A folded rail of 5 mm sheet runs across the top of a loader fork, open underneath, and this piece closes it. Ahead of the fork's back and above the ground, the rail's inner faces are: front at 231 mm, top at 553 mm, and a rear wall that leans 20° forward and passes 150 mm ahead at 498 mm up. The front flange ends at 478 mm up. End plates close the rail 1,064 mm apart. Two ribs stand on the piece 48 mm either side of the middle, and two upright plates meet its underside at 195 mm. A ram pushes the middle of the rail back with 41 kN while hinges 481 mm out hold its ends, which makes 8.9 kNm of level bending and a twist of 2.1 kNm each way. The shop makes 300 a year and welds by hand.

Closing the fold lets the rail carry twist as a tube, and the piece also works edge-on against the ram's push. It is a plain laser-cut rectangle of S355, 1,064 × 80.8 × 12 mm.

The thickness serves the level bending. On its own the plate has a modulus of 12 × 80.8² / 6 = 13,100 mm³, against 5,400 mm³ for a 5 mm plate, and it supplies about a third of the closed rail's stiffness in that direction.

The rear edge is left square. Its upper corner touches the leaning wall, and the lower corner stands 12 × tan 20° = 4.4 mm off, so the gap makes a groove for the weld without bevelling. With its underside at 486 mm, 8 mm of the front flange remains below for a fillet. It has no holes or bends.

The part in CadQuery (millimetres):

```python
"""Rail plate. The origin is the middle of its lower rear edge, 150 mm ahead of the fork's back and 486 mm above the ground; y points ahead, z up."""

from math import cos, radians, tan
import cadquery as cq

SHEET = 5
PLATE = 8
RAIL_T = 12
WIDTH = 1080
INNER = WIDTH - 2 * PLATE  # between the cheeks
TINE_BEAM_H = 100
LEAN = 20
TOP, RAIL_FRONT = 558, 236
RAIL_H = 80  # return flange, closed to a box by the rail plate
RAIL_LAND = 8  # the return flange passes the rail plate by this
RAIL_LOW = TOP - RAIL_H
RAIL_PLATE_Z = RAIL_LOW + RAIL_LAND


def back_y(z, depth=0):
    """The y of the backplate's rear face at a height, or of a plane that far in front of it."""
    return (z - TINE_BEAM_H) * tan(radians(LEAN)) + depth / cos(radians(LEAN))


RAIL_PLATE_REAR = back_y(RAIL_PLATE_Z + RAIL_T, SHEET)

plate = cq.Workplane("XY").box(
    INNER, RAIL_FRONT - SHEET - RAIL_PLATE_REAR, RAIL_T, centered=(True, False, False)
)

result = plate
```
